Lower closure of a 130 g indoor quadcopter. Datum: floor midway between the rotors, nose toward −y, z up, mm.
- Airframe above: flat underside at z 14, climbing at the nose through (y −66, z 17.3) to (−82, 27.5). Screw pilots for 1.7 screws at (±7.3, −50.2), (±23, 0), (±18.6, 61); those at (±23, 0) are in free-standing bosses 3.3 across.
- Rotor airflow, radius 33.2 round (±50, ±38), stays free.
- Battery, 32 g, 29.4 wide, slides in from the rear: underside z 2.05, front stops at y −6.
- Its plug hangs from above: 9 wide, underside z 7.75, face y −6.3; ears to x ±6, 1.5 thick, at y −9, must pass plugging forces on.
- A roof over the battery, 1.1 thick, is welded on at z 14; its holes for 1.3 pegs are at (±16.8, 6).
- Video board underside z 10, holes (10, −44), (−10, −21.3).
- Flow sensor, 10 square with one cut corner, z 5, y −25, looks down.
- Camera trunnions, 6 diameter, axis y −66.5, z 29.7, between x ±11 and ±12.3, need support below.
- Cooling air leaves here. It enters by a notch in the airframe, in the wall behind the camera at y −53.3; the notch runs from z 34, where it is 9.4 wide, straight down to the underside, where it is 11.5 wide, and must be closed below z 27.3.
- Wall impacts at 3 m/s; dry rooms.
- 100,000 a year.

Many supports on one thin shell, at this volume, call for an injection moulding; ABS is tough enough for knocks. Walls are 1.15 mm, except in the nose: left solid, the cover beside the camera would be two bars, 5.7 mm wide and up to 3.5 mm thick, which would sink and slow the moulding. They are hollowed from above to walls of 1.1 to 1.8 mm, and 0.95 mm at the very front; the wall toward the camera is about 1.5 mm, as it carries the roots of the trunnions' tongues. The sides stand at x ±16.15, which clears the rotor airflow by 0.65 mm (the foot of the cheeks, at x ±16.6 near y −40, clears it by about 0.3 mm) and leaves the battery 0.2 to 0.3 mm a side.

A 1.3 mm bulkhead at y −6.05 stops the battery 0.25 mm before it would reach the plug's face. Two gussets on its nose side have slots for the plug's ears, so plugging forces pass into the cover once 0.15 mm of play is taken up, and do not all hang on the board above.

Thin plates reach out to the shoulder and tail screws. Collars round the shoulder screws locate the airframe. The sensor's pocket copies the cut corner, so it fits one way only. Two upright tongues form the lower halves of the trunnion seats.

The floor is open for 20 × 52 mm under the battery, whose own case closes it. Slots under the video board and in the shoulder plates let the air out. Four feet keep the floor 0.85 mm off the ground.

The model, in build123d:

```python
"""Belly cover. Closes the airframe, forms the battery's bay with the bulkhead that the pack lands on, and carries the video board and the flow sensor."""

import functools
import math
from build123d import *

WALL, RIB, DRAFT = 1.0, 1.0, 1.0
COVE = 0.5
ROOT_R = 0.3
SHUT_OFF = 3.0  # lean of an opening's edges where the mould's halves shut on each other
SEAM = 14.0  # underside of the airframe, top of the belly cover
ROTOR_X, ROTOR_Y = 50.0, 38.0
CUP_Z = 5.0
SPINE = [(-90, 43.8), (-63, 44.3), (-36, 43.8), (-9, 40.9), (18, 36.7), (45, 31.7), (72, 25.4), (99, 17.6)]  # y, z of the crown
CROWN = 1.2
CROWN_X = 20.0
TAIL_Y, TAIL = 33.0, [(40.0, 16.0), (37.8, 20.5), (34.5, 25.2)]  # centre of the round tail; radius, z
NOSE_X, NOSE_Y, NOSE_Z, NOSE_R = 13.6, -80.8, 45.0, 8.0
CHEEK_X, CHEEK_Y, CHEEK_Z, CHEEK_R, CHEEK_REAR = 16.6, -76.4, 37.3, 3.0, -40.0
JAW_Z, JAW_R, CHIN = 24.0, 6.0, [(-76.4, 17.2), (-66.0, 14.6), (-56.0, 12.2)]  # lower edge of the cheeks
JAW_FILL = 1.2  # counts only with an inset; this part's nose has none
NOSE_SEAM = [(-82.0, 27.5), (-75.0, 20.4), (-66.0, 17.3), (-56.0, SEAM)]
CHEEK_BLEND = 1.5
SLOT_BLEND = 0.6
SLOT_W, SLOT_Y, SLOT_R = 22.0, -53.3, 4.5
INLET_W, INLET_Z, INLET_H = 9.4, 34.0, 6.7
ROOF_T = 1.1
PEG_D = 1.3
TILT_Y = -66.5
TILT_Z = 29.7
LEAD_IN = 0.4
SEAT_D = 6.2
BOSS_D, PILOT_D, PILOT_L, CLEAR_D, WELL_D = 3.6, 1.35, 4.9, 1.9, 3.6
BELLY_SEAT = 12.4
NOSE_SCREW, SHOULDER_SCREW, TAIL_SCREW = (7.3, -50.2), (23.0, 0.0), (18.6, 61.0)
BELLY = [(-20, 0.85), (-38, 2.2), (-49, 4.8), (-55.5, 9.3), (-59, 20.0)]  # y, z of the underside
BELLY_X, BELLY_R, BELLY_END, BELLY_WALL = 16.15, 2.65, 69.5, 1.15
BULKHEAD_T, FLOOR_WINDOW = 1.3, (20.0, 52.0)
WING_X, WING_R, FIN_X = 48.0, 34.5, 24.0  # plates under the shoulders and the tail
FOOT_D, FEET = 4.0, [(9.5, -16.0), (9.5, 60.0)]
VENT_W, VENT_L, VENT_PITCH, VENTS, VENT_Y = 1.2, 7.0, 3.0, 5, -36.0
WING_VENTS, WING_VENT_Y = [(20.0, 10.0), (22.6, 9.0), (25.2, 7.0), (27.8, 5.0)], 4.4  # x and length of the slots in the shoulder plates, and where they start in y
FLOW_Y, FLOW_Z, FLOW_W, FLOW_T, FLOW_LENS_D = -25.0, 5.0, 10.0, 0.8, 4.6
FLOW_KEY, FLOW_PLAY = 2.0, 0.08  # its board has one corner cut off, and fits its pocket one way only
ROOF_WALL = 1.1
ROOF_PEG = (16.8, 6.0)
VIDEO_Y = -32.8
VIDEO_Z = 10.0
VIDEO_HOLES = [(10.0, -11.2), (-10.0, 11.5)]
PACK_FRONT = -6.0
PACK_Z = 2.05
PACK_H = 10.7
CELL_Y = 28.2
PLUG_W = 9.0
PLUG_H = 5.0
PLUG_PLAY = 0.25
EAR_Y = -9.0
EAR_X = 6.0
EAR_L = 1.5
EAR_PLAY = 0.15
LID_Z = PACK_Z + PACK_H
PLUG_Z = LID_Z - PLUG_H
BULKHEAD_Y = PACK_FRONT - 0.05


def slope(degrees):
    return math.tan(math.radians(degrees))


def across(y):
    """The plane across the fuselage at y, with x and z as the product has them; it faces the nose."""
    return Plane.XZ.offset(-y)


def pair(*points):
    return [(side * x, y) for x, y in points for side in (1, -1)]


def shifted(points, y):
    return [(px, py + y) for px, py in points]


def both_sides(shape):
    return [shape, shape.mirror(Plane.YZ)]


def posts(points, d, z0, z1, taper=0.0):
    """Round posts or holes from z0 to z1; with a taper they narrow toward z1."""
    r0, r1 = d / 2, d / 2 - abs(z1 - z0) * slope(taper)
    planes = [Plane((x, y, z0), z_dir=(0, 0, z1 - z0)) for x, y in points]
    return [Solid.make_cone(r0, r1, abs(z1 - z0), p) if taper else Solid.make_cylinder(r0, abs(z1 - z0), p) for p in planes]


def rib(x0, x1, y0, y1, z0, z1, taper=0.0):
    """A block from z0 to z1; with a taper, or one for x and one for y, it narrows toward z1."""
    with BuildPart() as block:
        with BuildSketch(Plane.XY.offset(z0)):
            with Locations(((x0 + x1) / 2, (y0 + y1) / 2)):
                Rectangle(abs(x1 - x0), abs(y1 - y0))
        if taper:
            less_x, less_y = (2 * abs(z1 - z0) * slope(angle) for angle in (taper if isinstance(taper, tuple) else (taper, taper)))
            with BuildSketch(Plane.XY.offset(z1)):
                with Locations(((x0 + x1) / 2, (y0 + y1) / 2)):
                    Rectangle(abs(x1 - x0) - less_x, abs(y1 - y0) - less_y)
            loft(ruled=True)
        else:
            extrude(amount=z1 - z0)
    return block.part.solid()


@functools.cache
def under_roof(drop=0.0):
    """All that lies under the crowned spine."""
    with BuildPart() as body:
        for y, z in SPINE:
            with BuildSketch(across(y)):
                with BuildLine():
                    eave = z - drop - CROWN
                    ThreePointArc((-CROWN_X, eave), (0, z - drop), (CROWN_X, eave))
                    Polyline((CROWN_X, eave), (ROTOR_X, eave), (ROTOR_X, 0), (-ROTOR_X, 0), (-ROTOR_X, eave), (-CROWN_X, eave))
                make_face()
        loft()
    return body.part


def cheek_section(x, front, top, rear, corner, lift, inset):
    """A side view of the nose; its plane leans in by the draft."""
    (y0, z0), (y1, z1), (y2, z2) = CHIN
    low, back = lift - 6 * inset, rear - inset
    brow, jaw = (front + 0.7 + inset, top - inset), (front + inset, JAW_Z + low)
    with BuildSketch() as section:
        with BuildLine():
            Polyline((back, z2 + low), (back - 0.5, CHEEK_Z - 1 - inset), (back - 0.5 - 0.8 * (top - CHEEK_Z + 1), top - inset), brow, jaw,
                     (y0 + front - NOSE_Y + inset, z0 + low), (y1, z1 + low), (y2, z2 + low), close=True)
        make_face()
        fillet(section.vertices().sort_by_distance(brow)[0], corner - inset)
        fillet(section.vertices().sort_by_distance(jaw)[0], JAW_R)
    lean = math.copysign(slope(0.6 * DRAFT), x)
    return Plane(origin=(x - math.copysign(inset, x) + SEAM * lean, 0, 0), x_dir=(0, 1, 0), z_dir=(1, 0, lean)) * section.sketch


@functools.cache
def camera_slot(inset=0.0):
    with BuildPart() as slot:
        with BuildSketch(Plane.XY.offset(CUP_Z - 2)):
            with Locations((0, SLOT_Y - 0.3 + inset)):
                RectangleRounded(SLOT_W - 0.5 + 2 * inset, 50, SLOT_R + inset, align=(Align.CENTER, Align.MAX))
        extrude(amount=NOSE_Z, taper=-0.6 * DRAFT)
    return slot.part


@functools.cache
def nose(inset=0.0):
    """Two cheeks, chamfered along the top and the front, with the camera's slot between them."""
    brow_x = NOSE_X + ROOT_R * inset / WALL  # plain NOSE_X here, as this part's nose has no inset
    rows = [(CHEEK_X, CHEEK_Y + JAW_FILL * inset / WALL, CHEEK_Z, CHEEK_REAR, CHEEK_R, 0.8), (brow_x, NOSE_Y, NOSE_Z, CHEEK_REAR + 5, NOSE_R, 0)]
    upper = lambda edges: [e for e in edges if e.center().Z > JAW_Z - 3]
    with BuildPart() as block:
        loft([cheek_section(-x, *rest, inset) for x, *rest in rows] + [cheek_section(x, *rest, inset) for x, *rest in rows[::-1]], ruled=True)
        add(under_roof(inset * ROOF_T / WALL), mode=Mode.INTERSECT)
        if not inset:
            fillet(upper(e for f in block.faces() if abs(f.center().X) > CHEEK_X - 0.6 for e in f.edges()), CHEEK_BLEND)
            fillet(upper(e for e in block.edges() if abs(abs(e.center().X) - NOSE_X) < 0.5 and e.center().Y < SLOT_Y), CHEEK_BLEND)
        add(camera_slot(inset), mode=Mode.SUBTRACT)
        rim = [e for e in block.edges(Select.NEW) if e.center().Z > CHEEK_Z or e.center().Y < CHIN[0][0] - 3 + inset / 2]
        fillet(upper(rim), ROOT_R if inset else SLOT_BLEND)
    return block.part


@functools.cache
def under_seam(lift=0.0):
    """All that lies under the seam, which climbs at the nose."""
    far = 120
    with BuildPart() as room:
        with BuildSketch(Plane.YZ):
            with BuildLine():
                Polyline(*[(y, z + lift) for y, z in [(-far, NOSE_SEAM[0][1]), *NOSE_SEAM, (-far, SEAM)]], close=True)
            make_face()
        extrude(amount=CHEEK_X + 0.6, both=True)
        add(rib(-far, far, -far, far, -far, SEAM + lift))
    return room.part


@functools.cache
def tub(inset=0.0):
    """The belly's body, flat under the battery and rising to the chin; with an inset, the room inside."""
    keel = [(y + inset * f, z + inset * g) for (y, z), (f, g) in zip(BELLY, ((0, 1), (0.15, 1), (0.4, 0.95), (0.8, 0.65), (1, 0)))]
    top, end, side = keel[-1][1], BELLY_END + 2 * inset, BELLY_X - inset
    with BuildPart() as body:
        with BuildSketch(Plane.YZ):
            with BuildLine():
                Spline(*keel, tangents=[(-1, 0), (-0.15, 1)])
                Polyline(keel[-1], (end, top), (end, keel[0][1]), keel[0])
            make_face()
        extrude(amount=side + 1, both=True)
        with BuildSketch(Plane.XZ):
            Polygon((SEAM * slope(DRAFT) - side, 0), (side - SEAM * slope(DRAFT), 0), (side + SEAM * slope(DRAFT), 2 * SEAM), (-side - SEAM * slope(DRAFT), 2 * SEAM), align=None)
        extrude(amount=100, both=True, mode=Mode.INTERSECT)
        fillet([e for e in body.edges() if abs(e.center().X) > side - 1 and e.center().Z < top / 2], BELLY_R - inset)
        add(camera_slot(inset).mirror(Plane.XY.offset(SEAM)) if inset else camera_slot(), mode=Mode.SUBTRACT)
    return body.part


def bay_mouth():
    """The belly's leaning rear end; the plane faces the nose."""
    return Plane((0, BELLY_END - 0.1, SEAM), z_dir=(0, -1, slope(SHUT_OFF)))


def wing_plan():
    """The plates that close the shoulders and the tail's two flares from below."""
    with BuildSketch() as plan:
        with Locations((0, TAIL_Y)):
            Circle(TAIL[0][0])
        with Locations((0, TAIL_SCREW[1] - 10)):
            Rectangle(2 * FIN_X, BELLY_END - TAIL_SCREW[1] + 10, align=(Align.CENTER, Align.MIN), mode=Mode.INTERSECT)
        Rectangle(2 * WING_X, 54)
        with GridLocations(2 * ROTOR_X, 2 * ROTOR_Y, 2, 2):
            Circle(WING_R, mode=Mode.SUBTRACT)
    return plan.sketch


def flow_plan(grow=0.0):
    """The flow module's board, with its cut corner."""
    half, key = FLOW_W / 2 + grow, FLOW_KEY + 0.6 * grow
    with BuildSketch() as plan:
        Polygon((-half, -half), (half, -half), (half, half - key), (half - key, half), (-half, half), align=None)
    return plan.sketch


floor, video, nest = BELLY[0][1], shifted(VIDEO_HOLES, VIDEO_Y), PLUG_W / 2 + PLUG_PLAY
fence = lambda foot: rib(-INLET_W / 2, INLET_W / 2, SLOT_Y, SLOT_Y + BELLY_WALL, INLET_Z - INLET_H, foot, (-SHUT_OFF, -0.6 * DRAFT))  # closes the air inlet's notch from below
with BuildPart() as pocket:
    rim = Pos(0, FLOW_Y, FLOW_Z + FLOW_T)
    extrude(rim * flow_plan(FLOW_PLAY + BELLY_WALL), amount=FLOW_Z, dir=(0, 0, -1), taper=-0.6 * DRAFT)
    extrude(rim * flow_plan(FLOW_PLAY), amount=FLOW_Z, dir=(0, 0, -1), taper=0.6 * DRAFT, mode=Mode.SUBTRACT)
    chamfer(pocket.faces().sort_by(Axis.Z)[-1].inner_wires()[0].edges(), LEAD_IN)
spread = SEAM * slope(0.6 * DRAFT)
bulkhead = rib(-BELLY_X, BELLY_X, BULKHEAD_Y - BULKHEAD_T - spread, BULKHEAD_Y + spread, 0, 2 * SEAM, 0.6 * DRAFT)
gussets = both_sides(rib(nest + 0.2, nest + 0.2 + BULKHEAD_T, EAR_Y - 4, BULKHEAD_Y - RIB / 2, LID_Z, 0, -0.6 * DRAFT))
bosses = posts(video, BOSS_D, VIDEO_Z, 0, -DRAFT) + posts([(-x, y) for x, y in video], BOSS_D - 1.4, VIDEO_Z, 0, -DRAFT)  # and rests for the board's other corners
bosses += posts([(0, FLOW_Y)], FLOW_LENS_D + 0.4 + 2 * BELLY_WALL, FLOW_Z, 0, -DRAFT)
wells = both_sides(posts([(-NOSE_SCREW[0], NOSE_SCREW[1])], WELL_D + 2.5 * BELLY_WALL, SEAM, 0, -DRAFT)[0])
with BuildPart() as room:
    add(tub(BELLY_WALL))
    for inside, radius in ((bulkhead, COVE), (gussets, ROOT_R), (bosses, ROOT_R), (wells, ROOT_R)):
        add(inside, mode=Mode.SUBTRACT)
        fillet([e for e in room.edges(Select.NEW) if e.center().Z < SEAM], radius)
    add(pocket.part, mode=Mode.SUBTRACT)
    fillet(max(Wire.combine(room.edges(Select.NEW)), key=lambda root: root.length).edges(), ROOT_R)
    add(fence(0), mode=Mode.SUBTRACT)
    # The plug stands in the bulkhead's notch, with its ears in the slots of the two gussets.
    add(rib(-nest, nest, BULKHEAD_Y - 2 * RIB, BULKHEAD_Y + RIB, PLUG_Z - PLUG_PLAY, SEAM + 1, -0.6 * DRAFT))
    add(rib(-EAR_X - 1, EAR_X + 1, EAR_Y - EAR_L / 2 - EAR_PLAY, EAR_Y + EAR_L / 2 + EAR_PLAY, PLUG_Z - PLUG_PLAY, SEAM, -0.6 * DRAFT))
with BuildPart() as tongue:  # the lower half of a trunnion's seat
    half = SEAT_D / 2 - 0.1
    add(rib(SLOT_W / 2 + 0.2, SLOT_W / 2 + 0.2 + RIB, TILT_Y - half, TILT_Y + half, TILT_Z - 2.2, NOSE_SEAM[2][1] - 1.2, (-0.6 * DRAFT, -SHUT_OFF)))
    with Locations(Plane.YZ.offset(SLOT_W / 2) * Pos(TILT_Y, TILT_Z)):
        Cylinder(SEAT_D / 2, 4, mode=Mode.SUBTRACT)
with BuildPart() as hollow:  # in the foot of the left cheek, which would sink if it were solid; it spares the tongue's root
    rise = 7 * BELLY_WALL  # leaves one wall under the hollow, as cheek_section takes six off again
    # The front stands 0.4 further forward, as the jaw's slope adds to the wall there
    loft([cheek_section(NOSE_X, NOSE_Y - 0.4, NOSE_Z, CHEEK_REAR + 5, NOSE_R, rise, BELLY_WALL),
          cheek_section(CHEEK_X, CHEEK_Y - 0.4, CHEEK_Z, CHEEK_REAR, CHEEK_R, rise + 0.8, BELLY_WALL)], ruled=True)
    add(rib(SLOT_W / 2, CHEEK_X - BELLY_WALL, NOSE_Y, SLOT_Y, NOSE_SEAM[0][1], SEAM - RIB, 0.6 * DRAFT), mode=Mode.INTERSECT)  # gives the outer wall its draft
with BuildPart() as cover:
    add([tub(), nose()])
    add(under_seam(), mode=Mode.INTERSECT)
    extrude(Pos(0, 0, SEAM) * wing_plan(), amount=BELLY_WALL, dir=(0, 0, -1))
    split(bisect_by=bay_mouth())
    fillet(cover.edges().filter_by(Axis.Y).filter_by_position(Axis.Z, SEAM - BELLY_WALL - 0.01, SEAM - BELLY_WALL + 0.01).filter_by(lambda e: abs(e.center().X) < BELLY_X), COVE)
    add(posts(pair(*FEET), FOOT_D, floor + 0.5, 0, 15) + posts(pair(SHOULDER_SCREW, TAIL_SCREW), BOSS_D + 0.8, SEAM - 0.5, BELLY_SEAT, 5))
    add(room.part, mode=Mode.SUBTRACT)
    add(both_sides(hollow.part), mode=Mode.SUBTRACT)
    add(both_sides(tongue.part))
    add(fence(SEAM - 0.5))
    add(posts(pair(SHOULDER_SCREW), BOSS_D + 2 * RIB, SEAM, SEAM + 1))  # pilots round the shoulders' bosses
    add(posts(pair(ROOF_PEG), PEG_D, SEAM, SEAM + ROOF_WALL + 0.4, 3 * DRAFT))
    cuts = posts(pair(SHOULDER_SCREW), BOSS_D, SEAM, SEAM + 2) + posts(pair(NOSE_SCREW, SHOULDER_SCREW, TAIL_SCREW), CLEAR_D, BELLY_SEAT - 1, SEAM + 1)
    cuts += posts(pair(NOSE_SCREW), WELL_D - 0.1, BELLY_SEAT, 0, -DRAFT) + posts([(0, FLOW_Y)], FLOW_LENS_D + 0.2, FLOW_Z + 1, 0, -2 * DRAFT)
    cuts += posts(video, PILOT_D, VIDEO_Z + 1, VIDEO_Z - PILOT_L)
    add(cuts, mode=Mode.SUBTRACT)
    with BuildSketch():  # the cooling air leaves here
        with Locations((0, VENT_Y)), GridLocations(VENT_PITCH, 0, VENTS, 1):
            SlotOverall(VENT_L, VENT_W, rotation=90)
        with Locations((0, CELL_Y)):  # the pack's own floor closes the belly under the cell, and cools it
            RectangleRounded(*FLOOR_WINDOW, 4)
    extrude(amount=FLOW_Z + 1, mode=Mode.SUBTRACT)
    with BuildSketch(Plane.XY.offset(SEAM)):  # and here, through the shoulder plates: the rotors' wash on both sides draws it out
        for x, length in WING_VENTS:
            with GridLocations(2 * x, 2 * WING_VENT_Y + length, 2, 2):
                SlotOverall(length, VENT_W, rotation=90)
    extrude(amount=-BELLY_WALL, mode=Mode.SUBTRACT)

result = cover.part
```
